The hand of an arm prosthesis turns through 180° on this part, which is fixed to the forearm's end face, the datum. A 0.91 mm plate lies on that face under it. Three countersunk M3 screws hold it, on a 10.4 mm radius at 30°, 150° and 270°. The forearm has a central recess 12.4 mm across and 3.4 mm deep. The hand brings a plain bush of 12 mm bore, lying from 4 to 19 mm above the datum, a 0.5 mm shim and a standard 12 mm circlip. Round the bush the hand's underside has a recess 29 mm across, with its face 3.71 mm above the datum. A 4 mm stop pin stands at the same radius as the screws, at 90°. A 1.2 mm cord runs up the middle, from an eyelet on the axis, its mouth 2.4 mm below the datum, to one in the hand 4.4 mm off the axis, its mouth at 22.4 mm, and pulls the hand down with up to 250 N. Both eyelets have a 1.6 mm bore, rounded at the mouth to a 1.4 mm radius. A 10 kg bag pulls the other way from about 30 mm off the axis, which bends the joint with 98 N × 30 mm, about 3 N m; 1 kg in the fingers bends it with 0.9 N m. Yearly need: 200.

One piece has to be journal, thrust face and cord passage, so it is turned from 6061 bar, with journal, flange, bore and groove in one chucking to keep them true to each other.

The journal is 11.96 mm for the 12 mm bush. The bore is 9.5 mm, wide because the cord leans toward its off-centre exit; under the 11.5 mm circlip groove that still leaves a 1 mm wall. The taut cord lies on the inside of its bend in each eyelet, so at the bore's upper edge its outside is about 4.5 mm off the axis, within the bore's 4.75 mm. Bending is mild: the bag's 3 N m on this tube gives about 30 MPa, and 6061-T6 yields at about 240 MPa.

The flange is 28.4 mm across and 2.6 mm thick. It takes the three countersinks just inside its rim, and its upper face carries the cord's 250 N as the hand is drawn down. The groove, 1.1 mm wide from 19.4 to 20.5 mm, lets the circlip hold the bag's pull.

The stop pin is pressed into a 3.97 mm hole. Four 5 mm holes lighten the flange. Anodising protects it from sweat.

The part in FreeCAD (millimetres):

```python
"""Wrist spigot."""

import math
import FreeCAD as App
import Part
from FreeCAD import Vector

PLATE_THICK = 0.91
FLANGE_D, FLANGE_THICK, JOURNAL_D, SPIGOT_BORE, PILOT_LENGTH = 28.4, 2.6, 12, 9.5, 4
FLANGE_SCREWS, FLANGE_CIRCLE, WRIST_STOP = (30, 150, 270), 10.4, 90
FLANGE_HOLES, FLANGE_HOLE = (192, 228, 312, 348), 5  # they lighten the flange
FLANGE_TOP = PLATE_THICK + FLANGE_THICK
BUSH_SEAT = 18
CIRCLIP_Z, CIRCLIP_GROOVE, CIRCLIP_SLOT = BUSH_SEAT + 1.5, 11.5, 1.1  # groove to DIN 471 for a 12 shaft
SPIGOT_TOP = CIRCLIP_Z + 2.6
STOP_PIN_SEAT = 3.97
JOURNAL_PLAY = 0.04
SPIGOT_CHAMFER = 0.5
SUNK_HOLE = (3.4, 6.72)  # for ISO 10642 M3


def turned(point, angle, about=(0, 0)):
    """A point of a plane, turned counter-clockwise."""
    u, v, a = point[0] - about[0], point[1] - about[1], math.radians(angle)
    return about[0] + u * math.cos(a) - v * math.sin(a), about[1] + u * math.sin(a) + v * math.cos(a)


def polar(radius, angle, about=(0, 0)):
    return turned((about[0] + radius, about[1]), angle, about)


def tube(outside, bore, length, z):
    base = Vector(0, 0, z)
    return Part.makeCylinder(outside / 2, length, base).cut(Part.makeCylinder(bore / 2, length, base))


spigot = tube(JOURNAL_D - JOURNAL_PLAY, SPIGOT_BORE, SPIGOT_TOP - PLATE_THICK + PILOT_LENGTH,
              PLATE_THICK - PILOT_LENGTH)  # h9 for the plain bush
spigot = spigot.makeChamfer(SPIGOT_CHAMFER, [e for e in spigot.Edges if isinstance(e.Curve, Part.Circle)])
spigot = spigot.fuse(tube(FLANGE_D, SPIGOT_BORE, FLANGE_THICK, PLATE_THICK)).removeSplitter()
spigot = spigot.cut(tube(JOURNAL_D + 2, CIRCLIP_GROOVE, CIRCLIP_SLOT, CIRCLIP_Z + 1 - CIRCLIP_SLOT))
for angle in FLANGE_SCREWS:
    top = Vector(*polar(FLANGE_CIRCLE, angle), FLANGE_TOP)
    down = Vector(0, 0, -1)
    spigot = spigot.cut(Part.makeCylinder(SUNK_HOLE[0] / 2, 20, top, down))
    spigot = spigot.cut(Part.makeCone(SUNK_HOLE[1] / 2, 0, SUNK_HOLE[1] / 2, top, down))
spigot = spigot.cut(Part.makeCylinder(STOP_PIN_SEAT / 2, 20, Vector(*polar(FLANGE_CIRCLE, WRIST_STOP), -10)))
for angle in FLANGE_HOLES:
    spigot = spigot.cut(Part.makeCylinder(FLANGE_HOLE / 2, 20, Vector(*polar(FLANGE_CIRCLE, angle), -10)))

result = spigot
Part.show(result)
```
